Background: a drone's motor pod has a bracket and three-phase leads that should be shielded from spray and knocks. Each pod is closed by two covers, left and right of the arm.

Datum: pod middle; x outward along the arm, z along the rotor axis.
- Bracket: 62 mm wide, with M4 threads in its side face (y = 31) at x = -23, z = ±38.5.
- Motor bases: 108 mm in diameter, from z = ±56 outward.
- Spinning bells: 112 mm in diameter, beginning at z = ±74. No contact.
- Arm tube, 50 mm, arriving from -x, with a controller 60 mm high on each side of it that ends at x = -74. Tube and controllers are tilted 2.5° against x: at x = -73 the tube's middle stands at z = 3.2.
- Leads loop inside, out to about 65 mm from the axis.
- No structural load; weight counts. 240,000 a year.

Nothing leans on this cover, so weight and knocks decide. Moulded bead foam, expanded polypropylene, is light and springs back. A thin hard shell would crack or rattle.

The walls are 9 mm thick round an oval hollow of 140 x 136 mm, which makes the pod 158 x 154 mm outside. Toward each motor the cover tapers in and leaves about 1 mm round the base. A neck runs inboard to meet the controllers. Its opening is 58 mm high at the parting, because the tilted tube's top stands at z = 28.2 there: in an opening of 54 mm the tube would press 1.2 mm into the foam, and 58 mm leaves it 0.8 mm of room. The neck's mouth is 67 mm high outside, which leaves 4.5 mm of foam above and below the opening. A mouth of 63 mm would leave only 2.5 mm, too thin for the beads to fill.

The parting lies in the plane of the arm and the rotor axis. The shape is the same above and below, so one mould serves both sides: the second cover is the first one turned over.

Two 16 mm foam posts reach in to the bracket, with wells for the screw heads. The screws should have shoulders, so that they don't crush the foam. The posts are 35 mm long, so that they run into the wall all round. At 31 mm they would end at y = 62, up to 2.5 mm short of the wall on their outboard side; a mould that opens along y can't form that slit.

The top edge ends at z = 73, only 1 mm from the bell. That is tight for foam and needs checking on moulded parts.

The part in build123d (millimetres):

```python
"""Pod cover. Bead foam; two of them close round the cage."""

import functools
import math
from build123d import *

DRAFT = 1.0
CLEAR = {2.9: 3.2, 3: 3.4, 3.5: 3.9, 4: 4.5, 5: 5.5, 6: 6.6}
CAGE_W = 62
COVER_SCREW = (-23, 38.5)
COVER_ROWS = [(0, 7, 79, 77), (33, 7, 79, 77), (37, 7, 78.5, 76.5), (41, 6, 77, 75), (73, 0, 60, 59.5)]  # z, middle, half length, half width
ESC_X = (-190, -74)


def sin(angle):
    return math.sin(math.radians(angle))


def tan(angle):
    return math.tan(math.radians(angle))


X, Y, Z = Vector(1, 0, 0), Vector(0, 1, 0), Vector(0, 0, 1)
HERE = Location()
ADD, CUT, APART = Mode.ADD, Mode.SUBTRACT, Mode.PRIVATE


def spot(frame, *point):
    return (frame * Pos(*point)).position


def way(frame, direction):
    return spot(frame, Vector(direction)) - frame.position


def seat(point, out):
    """The frame of a screw whose head bears at point and looks along out."""
    return Plane(point, z_dir=out).location


def rect(u0, u1, v0, v1, radius=0):
    return [(u0, v0, radius), (u1, v0, radius), (u1, v1, radius), (u0, v1, radius)]


def corner(before, point, after, radius):
    """Start, middle, end and centre of the arc that rounds a corner."""
    a, b = (before - point).normalized(), (after - point).normalized()
    half, inward = a.get_angle(b) / 2, (a + b).normalized()
    centre = point + inward * (radius / sin(half))
    return point + a * (radius / tan(half)), centre - inward * radius, point + b * (radius / tan(half)), centre


def sketch(outline, axis="Z", level=0, inset=0):
    """The face inside an outline of (u, v) or (u, v, corner radius), square to an axis."""
    place = {"X": lambda p: Vector(level, p.X, p.Y), "Y": lambda p: Vector(p.X, level, p.Y), "Z": lambda p: Vector(p.X, p.Y, level)}[axis]
    points, count = [Vector(*p[:2]) for p in outline], len(outline)
    sense = math.copysign(1, sum(points[k - 1].cross(points[k]).Z for k in range(count)))
    normals = [Z.cross(points[k] - points[k - 1]).normalized() * sense for k in range(count)]
    turns = list(zip(normals, normals[1:] + normals[:1]))
    points = [p + (a + b) * (inset / (1 + a.dot(b))) for p, (a, b) in zip(points, turns)]
    stops = []
    for k, (given, (a, b)) in enumerate(zip(outline, turns)):
        radius = given[2] - inset * sense * math.copysign(1, a.cross(b).Z) if given[2:] and given[2] else 0
        stops.append([place(p) for p in (corner(points[k - 1], points[k], points[(k + 1) % count], max(radius, 0.3))[:3] if radius else [points[k]])])
    edges = []
    for before, here in zip(stops[-1:] + stops, stops):
        edges += [Edge.make_line(before[-1], here[0])] if (before[-1] - here[0]).length > 1e-5 else []
        edges += [Edge.make_three_point_arc(*here)] if here[1:] else []
    return Face(Wire(edges))


def prism(outline, axis, start, end, draft=0, mode=ADD, at=HERE, inset=0):
    """An extrusion that narrows by draft from start to end."""
    if not draft:
        return extrude(at * sketch(outline, axis, start, inset), end - start, way(at, {"X": X, "Y": Y, "Z": Z}[axis]), mode=mode)
    return loft([at * sketch(outline, axis, level, inset + abs(level - start) * tan(draft)) for level in (start, end)], ruled=True, mode=mode)


def turned(profile, at=HERE, mode=ADD):
    """A profile of (r, z) revolved about z."""
    return revolve(at * sketch(profile, "Y"), Axis(at.position, way(at, Z)), mode=mode)


def peg(start, along, d, length, draft=0, mode=ADD):
    return turned([(0, 0), (d / 2, 0), (d / 2 - length * tan(draft), length), (0, length)], seat(start, along), mode)


def hole(start, along, d, depth, draft=0):
    return peg(start, along, d, depth, draft, CUT)


def drilled(seats, d, depth, lead=0):
    """A hole under each screw's head, begun lead above it."""
    for at in seats:
        hole(spot(at, 0, 0, lead), way(at, -Z), d, depth + lead)


def beyond(point, normal, size=900):
    """All that lies on one side of a plane."""
    return Plane(point, z_dir=normal) * Pos(-size, -size) * Solid.make_box(2 * size, 2 * size, size)


COVER_SEATS = [seat((COVER_SCREW[0], CAGE_W / 2 + 5, s * COVER_SCREW[1]), Y) for s in (1, -1)]


def cover_loft(rows, mode):
    rows = [(-z, *rest) for z, *rest in rows[:0:-1]] + rows[1:]
    return loft([Face(Wire([Edge.make_ellipse(a, b, Plane((x, 0, z)))])) for z, x, a, b in rows], ruled=True, mode=mode)


@functools.cache
def cover_skin():
    with BuildPart() as skin:
        cover_loft(COVER_ROWS, ADD)
        loft([sketch(rect(-w, w, -h, h, r), "X", x) for x, w, h, r in ((ESC_X[1] + 1, 58, 33.5, 12), (-66, 61, 34, 15), (-25, 64, 36, 18))], ruled=True)
    return skin.part


with BuildPart() as cover:
    add(cover_skin())
    posts = [peg(spot(at, 0, 0, -5), Y, 16, 35, -2, APART) for at in COVER_SEATS]  # long enough to run into the wall all round
    add(cover_loft([(0, 7, 70, 68), (34, 7, 70, 68), (55, 0, 55.2, 55), (75, 0, 55.2, 55)], APART) - posts, mode=CUT)
    prism([(-1, 29), (51, 27.5, 6), (51, -27.5, 6), (-1, -29)], "X", -80, -25, mode=CUT)  # the tilted tube's top stands at z = 28.2
    for at in COVER_SEATS:
        hole(at.position, Y, 8.6, 45, -DRAFT)
    drilled(COVER_SEATS, CLEAR[5], 6)
    add(beyond((0, 0.1, 0), -Y), mode=CUT)

result = cover.part
```
